Where a robot joint turns, a plastic slide ring rubs on the moving flange. We need the elastic ring that presses it there and closes the gap behind it against dust and splashes (IP54).

Take z = 0 at the end face of the fixed housing, which is 116 mm across.

- The slide ring's body, 112.9 mm across, passes through the gap. Its lip faces the housing at z = 5 mm and is 115.6 mm across.
- The axial push on the lip should be 200 to 400 N; more would only add drag and wear.
- For service the ring is moved by hand onto the housing's outside and parked there, then put back.
- In place, it shouldn't stand out from the housing.
- Gear grease may reach it. Quantity: 10,500 a year.

One piece has to be spring and seal at once, and stretch from 112.9 to 116 mm when it is parked. That is under 3%, easy for rubber. NBR withstands the grease. Compression moulding gives an endless ring; a glued strip would have a joint to leak.

The free width sets the push. At 5.7 mm in a 5 mm gap the ring is squeezed by 0.7 / 5.7 = 12%. The NBR has a modulus of about 5 MPa, which gives 0.6 MPa. The section is 1.29 mm thick on a mean diameter of 114.1 mm, or 462 mm², so the push is about 280 N. With 4 MPa it would be about 230 N, and a batch 15% softer would miss the 200 N. The modulus varies between batches, so the force must be tested.

The bore is 112.82 mm, a little under the slide ring's body, so the ring stays on by its own tension. The outside is 115.4 mm while the ring is free. Rubber keeps its volume and the slide ring's body backs the bore, so the squeeze thickens the section from 1.29 to about 1.47 mm, which brings the outside to about 115.8 mm in place, just within the housing. A ring of 116 mm would be flush only while free: its section would thicken from 1.59 to about 1.8 mm, and it would stand out by about 0.25 mm all round. Both outer edges have 0.4 mm chamfers.

CAD program (OpenSCAD, mm):

```openscad
// Large flat ring.

$fn = 192;

r = 58;
EDGE = 0.4;
SLIDE_WALL = 1.5;
FLAT_RING_W = 5;
FLAT_RING_SQUEEZE = 0.7;
FLAT_RING_SWELL = 0.3;  // on the radius: room for the squeezed rubber to thicken

// At its free width: squeezed by 12%, it seals on the housing and presses the slide ring on the output flange.
module flat_ring_section() {
    bore = r - SLIDE_WALL - 0.09;
    rim = r - FLAT_RING_SWELL;
    low = -FLAT_RING_SQUEEZE / 2;
    high = FLAT_RING_W + FLAT_RING_SQUEEZE / 2;
    polygon([
        [bore, low],
        [rim - EDGE, low],
        [rim, low + EDGE],
        [rim, high - EDGE],
        [rim - EDGE, high],
        [bore, high]
    ]);
}

rotate_extrude() flat_ring_section();  // NBR with a modulus of about 5 MPa
```
